Inside a motor's terminal box, four snap-in sockets need a firm support so that plugs can be fitted by hand. The datum is midway between two M4 bosses, at their top; y runs sideways.

- Bosses: y ±16. Sockets stand upright in a plane 8 mm ahead, centred 13 mm up.
- The sockets latch on a panel 1.5 mm thick. Sizes over their spring arms, width × height, and y: 18.0 × 10.6 at 22; 9.6 × 10.6 at 4.5; 8.4 × 8.2 at −8; 14.4 × 8.2 at −24.
- Each socket has a latch ramp on top, 3 mm wide and 0.7 mm high, which must face up.
- Room: y ±38, 27 mm high.
- A hand pushes with up to 50 N.
- 3,000 a year.

The sockets fix the panel at 1.5 mm, so the whole bracket is one angle of 1.5 mm DC01: a panel 70 mm wide and 23 mm high, and a 14 mm foot with two 4.5 mm holes. One bend is enough. A 50 N push at 13 mm puts 650 N mm on the 70 mm bend, about 25 MPa.

Each opening is 0.2 mm larger than its socket both ways. A 4 mm notch in the top edge passes the latch ramp, and since there is no notch below, a socket can't go in upside down. Strips of at least 3.3 mm remain between openings.

The openings start 4.6 mm above the bend's radius, so bending doesn't distort them. The blank is laser-cut, bent, deburred and zinc-plated.

CAD program (FreeCAD, mm):

```python
"""Socket bracket. An angle, built about its heel."""

import math

import FreeCAD as App
import Part
from FreeCAD import Vector

CLEAR = {3: 3.4, 4: 4.5, 5: 5.5, 8: 9}
INNER = {"Phase": dict(y=22, pitch=4.2, columns=3), "Brake": dict(y=4.5, pitch=4.2, columns=1),
         "Thermistor": dict(y=-8, pitch=3, columns=1), "Resolver": dict(y=-24, pitch=3, columns=3)}
INNER_Z = 24
INNER_WALL = 1
INNER_PLAY = 0.1
ARM_T = 0.8
ARM_W = 3
ARM_GAP = 0.8
BARB = 0.6
BRACKET_X, BRACKET_Z, BRACKET_T, BRACKET_W, BRACKET_H, BRACKET_FOOT = -10, 11, 1.5, 70, 23, 14
BRACKET_SCREWS = [(BRACKET_X - 8, j * 16) for j in (1, -1)]


def shroud_size(unit):
    return [count * unit["pitch"] + 2 * (INNER_PLAY + INNER_WALL) for count in (unit["columns"], 2)]


def bracket_cutouts():
    """As (y, height over the foot's underside); a notch passes each socket's ramp, and keeps its latch up."""
    cutouts = []
    z = INNER_Z - BRACKET_Z
    for unit in INNER.values():
        width, height = shroud_size(unit)
        w = width + 2 * (ARM_GAP + ARM_T + INNER_PLAY)
        h = height + 2 * INNER_PLAY
        notch = ARM_W + 1
        cutouts.append(Part.makeBox(BRACKET_T, w, h, Vector(-BRACKET_T, unit["y"] - w / 2, z - h / 2)))
        cutouts.append(Part.makeBox(BRACKET_T, notch, height / 2 + BARB + 0.5,
                                    Vector(-BRACKET_T, unit["y"] - notch / 2, z)))
    return cutouts


t = BRACKET_T


def point(x, z):
    return Vector(x, -BRACKET_W / 2, z)


def heel_arc(radius):
    """A quarter turn about the heel's centre, from the wall to the foot."""
    d = radius * math.sqrt(0.5)
    return Part.Arc(point(-2 * t + radius, 2 * t), point(-2 * t + d, 2 * t - d), point(-2 * t, 2 * t - radius)).toShape()


profile = Part.Wire([
    heel_arc(2 * t),
    Part.makeLine(point(-2 * t, 0), point(-BRACKET_FOOT, 0)),
    Part.makeLine(point(-BRACKET_FOOT, 0), point(-BRACKET_FOOT, t)),
    Part.makeLine(point(-BRACKET_FOOT, t), point(-2 * t, t)),
    heel_arc(t),
    Part.makeLine(point(-t, 2 * t), point(-t, BRACKET_H)),
    Part.makeLine(point(-t, BRACKET_H), point(0, BRACKET_H)),
    Part.makeLine(point(0, BRACKET_H), point(0, 2 * t)),
])
bracket = Part.Face(profile).extrude(Vector(0, BRACKET_W, 0))

corners = [e for e in bracket.Edges if abs(e.Length - t) < 1e-6
           and (e.CenterOfMass.z > BRACKET_H - 1e-6 or e.CenterOfMass.x < -BRACKET_FOOT + 1e-6)]
bracket = bracket.makeFillet(t, corners)

holes = [Part.makeCylinder(CLEAR[4] / 2, t + 2, Vector(x - BRACKET_X, y, -1)) for x, y in BRACKET_SCREWS]
bracket = bracket.cut(bracket_cutouts() + holes).removeSplitter()

result = bracket
Part.show(result)
```
